This hub joins two folding blades to the motor of a cargo drone.
- Datum: the motor's axis, on the motor's 30 mm boss. A round head, 10.96 mm in diameter and 2 mm high, stands up there to centre the hub. Two M3 threads lie 9.5 mm to each side. Outside the boss the motor's face is 1 mm lower.
- Each blade turns on a shoulder bolt 25 mm from the axis: shoulder 6 x 14 mm, head 10 mm across and 3 mm high, entered from below. A 3 mm plate on top holds its other end, flush with the shoulder.
- The blade's root is 18 mm wide and 6 mm thick, with a 1.6 mm nylon washer below and a wave washer above that needs 0.7 mm.
- Blades fold 100 degrees each way, to a stop.
- At 5,500 rpm each blade pulls 1.55 kN, shared by hub and plate. Motor torque: up to 3.3 N m.
- 320 a year.

The two blades pull against each other, so the hub is one bar of 7075 from bolt to bolt: 70 x 20 mm with round ends, 5 mm thick. A block in the middle carries the plate. It is 8.3 mm higher than the bar, which is exactly washer, root and spring gap, so tightening the plate can't pinch the blades.

The block is 28.2 mm long. At that length its corners meet the blade roots at 100 degrees, and no separate stop is needed.

Bar, block and plate add up to 16.3 mm, so the 14 mm shoulder starts 2.3 mm up, in a counterbore. The bolt's head then stands out 0.7 mm and clears the motor by 0.3 mm. The 2.7 mm left round the shoulder takes just under half the pull, 720 N, at 720 / (6 x 2.7) = 44 MPa.

Blade seats, the 11 mm centre bore and all through holes are milled in one set-up, which keeps the blades symmetrical about the axis. The counterbores follow from below.

The part in build123d (millimetres):

```python
"""Rotor hub."""

import math
from build123d import *

CLEAR = {2.5: 2.9, 3: 3.4, 4: 4.5, 8: 9}  # clearance holes for M2.5 to M8; every screw that stays in metal is set with thread locker
SHAFT_HEAD_D = 11
HUB_W = 20
HUB_T = 5
HUB_PLATE_T = 3
HUB_SCREW_X = 9.5
HINGE_X = 25
ROOT_W = 18
ROOT_T = 6
FOLD = 100
FRICTION_T, SPRING_GAP = 1.6, 0.7  # a nylon washer under each blade, and a wave washer on it
BOLT_D = 6
BOLT_L = 14
BOLT_HEAD = (10, 3)
HUB_BLOCK_H = FRICTION_T + ROOT_T + SPRING_GAP
BOLT_SINK = HUB_T + HUB_BLOCK_H + HUB_PLATE_T - BOLT_L
HUB_BLOCK_L = 2 * (HINGE_X - (ROOT_W / 2 - HUB_W / 2 * math.cos(math.radians(FOLD))) / math.sin(math.radians(FOLD)))  # its corners stop the folded blades
UP = (Align.CENTER, Align.CENTER, Align.MIN)
OVER = Rot(180, 0, 0)


def hub_outline():
    with BuildSketch() as outline:
        SlotCenterToCenter(2 * HINGE_X, HUB_W)
    return outline.sketch


with BuildPart() as hub:
    extrude(hub_outline(), HUB_T)
    Box(HUB_BLOCK_L, HUB_W, HUB_T + HUB_BLOCK_H, align=UP)
    with Locations((0, 0, HUB_T + HUB_BLOCK_H)):
        Hole(SHAFT_HEAD_D / 2)
        with GridLocations(2 * HUB_SCREW_X, 0, 2, 1):
            Hole(CLEAR[3] / 2)
    with Locations(OVER), GridLocations(2 * HINGE_X, 0, 2, 1):
        CounterBoreHole(BOLT_D / 2, BOLT_HEAD[0] / 2 + 0.25, BOLT_SINK)

result = hub.part
```
